- Purpose: hold a small motor in a handheld housing while passing on little of its vibration.
- Datum: the motor's front face, distances along its axis.
- Motor: Ø20 with two flats 15 apart, 25 long. Its front face is screwed to a bracket that carries a pump head and is fixed to nothing else, so the sleeve alone holds the whole pump, about 30 g. The sleeve goes on from the rear.
- Housing: two ribs, centred at 5 and 19, each 1.2 thick where the housing halves meet and thicker toward the wall by 0.6° of draft on each face. Their openings follow the motor's outline at Ø22.5 and 17.5 across the flats. Each rib is split between two housing halves that close sideways.
- Runs at 4,500 rpm, with at most 4.5 N mm of torque.
- It must not creep along the motor.
- 20,000 a year, indoors at 10 to 30 °C.

Soft rubber all round the motor keeps it off the hard ribs, and silicone moulds easily in this simple shape. The sleeve follows the flats, so it also stops the motor from turning without any extra key.

Its bore is 0.1 smaller than the motor on every side, enough to stay on during assembly. The wall is 1.6 mm where the ribs bear. They leave 1.25 mm, a squeeze of about 22%: firm, yet still soft enough to damp.

Between the ribs a belt stands 0.7 higher. It runs from 5.8 to 18.2, with 0.2 free to each rib where the housing halves meet and about 0.07 at the belt's crown, where the ribs are thicker, so the sleeve cannot wander in the housing. Between sleeve and motor only the grip prevents creep. With a modulus of about 2 MPa, the squeeze presses with 0.44 MPa on some 145 mm² under the ribs, or 64 N; at a friction of 0.3 that holds about 19 N, and the pump weighs 0.3 N. The ends stop at 2.8 and 22, short of both motor faces. It is compression-moulded, parted round the belt.

The part in OpenSCAD (millimetres):

```openscad
// Motor sleeve.

$fn = 96;

motor_d = 20;
motor_flats = 15;
motor_l = 25;
boot_t = 1.5;
cradles = [5, 19];

module motor_section(grow, z0, z1) {
    translate([0, 0, z0])
        linear_extrude(z1 - z0)
            intersection() {
                circle(motor_d / 2 + grow);
                square([motor_flats + 2 * grow, 30], center = true);
            }
}

difference() {
    union() {
        motor_section(boot_t, 2.8, motor_l - 3);
        motor_section(boot_t + 0.7, cradles[0] + 0.8, cradles[1] - 0.8);
    }
    motor_section(-0.1, 0, motor_l);
}
```
